A floor scrubber's brush deck hangs from an actuator, whose upper pin sits on a rocker that this bracket must carry on the chassis and limit to 36° of upward turn. From the point where the actuator's axis crosses the chassis top (x to the rear, y sideways, z up), the rocker's pivot screw has an M6 thread and seats at y 18, x −41, z 78; its 8 mm stop post starts at x 0, z 93; a spring post with an M6 thread stands at x 0, z 20; and the chassis has M6 threads at x −43 and 5, y 57, beside an opening that ends at y 18. The actuator pulls down with 500 N, 750 N at peak, in damp air; 2,000 a year.

The rocker needs an upright face at the edge of the opening, and the screws need a foot beside it. One bend in 6 mm S235 gives both, without a weld. Laser cutting puts the pivot hole and the stop slot in one pass, so their distance holds. The spring post's hole begins only 5 mm above the bend, where about 12 mm, twice the sheet's thickness, would keep it round. It is therefore left out of the laser cutting, and drilled and tapped after bending, from the side away from the foot. The piece is powder-coated.

The slot is an arc of 43.7 mm radius about the pivot, 9.2 mm wide for the 8 mm post. Its ends stop the post at 0° and 36°, so no separate stops are needed.

The actuator pulls 21 mm beside the middle of the wall. At 750 N that is 15.8 N·m. The wall is 72 mm wide, 66 mm at the spring post's hole, so the stress is 40 MPa.

The foot lies flat from 12 mm outside the wall's face, so the pull tips the bracket about that line. That puts 22.5 N·m, or 52 MPa, on the foot, and 830 N on the two screws together.

CAD program (CadQuery, mm):

```python
"""Lift bracket. The point where the actuator's axis crosses the chassis top lies at x -63, y 0, z 242 here; the axes point as in the brief."""

import math
import cadquery as cq

CHASSIS_Z = 242
LIFT_X = -63
LIFT_TOP_Z = 305
LIFT_SCREWS = [(-106, 57), (-58, 57)]
ROCKER_L, ROCKER_W, PIN_D, SLOT_PLAY = 41, 15, 8, 0.6  # pin and post lie ROCKER_W to each side
ROCKER_TRAVEL = 36

LIFT_BRACKET_Y, PIN_PLATE_T, PRESSURE_POST = 18, 6, (LIFT_X, 262)

t, y = PIN_PLATE_T, LIFT_BRACKET_Y
pivot = (LIFT_X - ROCKER_L, LIFT_TOP_Z + ROCKER_W)
reach, r = math.hypot(ROCKER_L, ROCKER_W), PIN_D / 2 + SLOT_PLAY


def swing(radius, turn):
    """(x, z) at a radius from the pivot, on the post's arm after the rocker's turn."""
    angle = math.atan2(ROCKER_W, ROCKER_L) + math.radians(turn)
    return pivot[0] + radius * math.cos(angle), pivot[1] + radius * math.sin(angle)


post = swing(reach, ROCKER_TRAVEL)
front, rear, high = pivot[0] - 14, LIFT_X + 17, post[1] + 15

# The bent sheet, with an inner radius of t
sheet = (
    cq.Workplane("YZ", origin=(front, 0, 0))
    .moveTo(y, high)
    .lineTo(y, CHASSIS_Z + 2 * t)
    .tangentArcPoint((y + 2 * t, CHASSIS_Z), relative=False)
    .lineTo(70, CHASSIS_Z)
    .lineTo(70, CHASSIS_Z + t)
    .lineTo(y + 2 * t, CHASSIS_Z + t)
    .tangentArcPoint((y + t, CHASSIS_Z + 2 * t), relative=False)
    .lineTo(y + t, high)
    .close()
    .extrude(rear - front)
)

outline = (
    cq.Workplane("XZ")
    .polyline([(front, 0), (front, pivot[1] + 10), (post[0] - 10, high), (rear, high), (rear, 0)])
    .close()
    .extrude(-100)
    .edges("|Y and (not <Z)")
    .fillet(10)
)

# Slot for the rocker's post
inset = math.degrees(SLOT_PLAY / reach)
first, middle, last = inset, ROCKER_TRAVEL / 2, ROCKER_TRAVEL - inset
slot = (
    cq.Workplane("XZ", origin=(0, y + t, 0))
    .moveTo(*swing(reach + r, first))
    .threePointArc(swing(reach + r, middle), swing(reach + r, last))
    .tangentArcPoint(swing(reach - r, last), relative=False)
    .threePointArc(swing(reach - r, middle), swing(reach - r, first))
    .tangentArcPoint(swing(reach + r, first), relative=False)
    .close()
    .extrude(t)
)

pin_holes = (
    cq.Workplane("XZ", origin=(0, y + t, 0))
    .pushPoints([pivot, PRESSURE_POST])  # pressure post not laser-cut: drilled and tapped after bending, as the bend is near
    .circle(6 / 2)
    .extrude(t)
)

screw_holes = (
    cq.Workplane("XY", origin=(0, 0, CHASSIS_Z))
    .pushPoints(LIFT_SCREWS)
    .circle(6.6 / 2)
    .extrude(t)
)

result = sheet.intersect(outline).cut(slot).cut(pin_holes).cut(screw_holes)
```
